- Two of these carry the pivot of a sprung wheel arm on a driverless vehicle. One is pressed into each end of the arm's steel boss.
- Boss: 55 mm long, bored 22 mm through, with end faces flat to at least 32 mm diameter.
- Pin: steel, 15.96 mm, fixed in a fork whose cheeks stand 61 mm apart.
- The bush also fills the gap between boss and cheek. Total end play in the free fork: 0.5 to 1 mm.
- Motion: ±5°, slow and frequent.
- Load: the wheel cocks the boss with up to 66 N m across the pin.
- Grease is packed between the two bushes at assembly. Dust and coolant drips get near.
- Four a vehicle, 600 a year.

Small, slow swings under load suit a greased plain bearing; a rolling bearing would rock on the same few spots. Phosphor bronze runs well on a steel pin and turns cleanly from bar.

The bush is 20 mm long, so two in a 55 mm boss have their centres 35 mm apart. The cocking moment becomes 66 / 0.035 = 1,890 N on each, and over 16 × 20 mm that is about 6 MPa. The 15 mm left between them holds the grease.

The outside is 22.06 mm, a press fit in the 22 mm bore, with a 0.5 mm chamfer to start it. Pressing closes the bore by about 0.05, so it is turned to 16.06 and ends near 16.01 on the pin.

A 29 mm collar takes the end thrust and stays within the boss's flat face. It is 2.6 mm thick: 61 − 55 − 2 × 2.6 leaves 0.8 mm of end play.

The model, in CadQuery:

```python
"""Pivot bush."""

import cadquery as cq

PIVOT_D = 16
BUSH_D = 22
BUSH_L = 20
BOSS_L = 55
BLOCK_SLOT = 61
PIVOT_PLAY = 0.8

bore, seat, collar = PIVOT_D / 2 + 0.03, BUSH_D / 2 + 0.03, (BLOCK_SLOT - BOSS_L - PIVOT_PLAY) / 2  # pressing closes the bore by 0.05
bush = (
    cq.Workplane("XZ")
    .polyline([
        (bore, -BUSH_L),
        (seat - 0.5, -BUSH_L),
        (seat, -BUSH_L + 0.5),
        (seat, 0),
        (14.5, 0),
        (14.5, collar),
        (bore + 0.5, collar),
        (bore, collar - 0.5),
    ])
    .close()
    .revolve(360, (0, 0), (0, 1))
)

result = bush
```
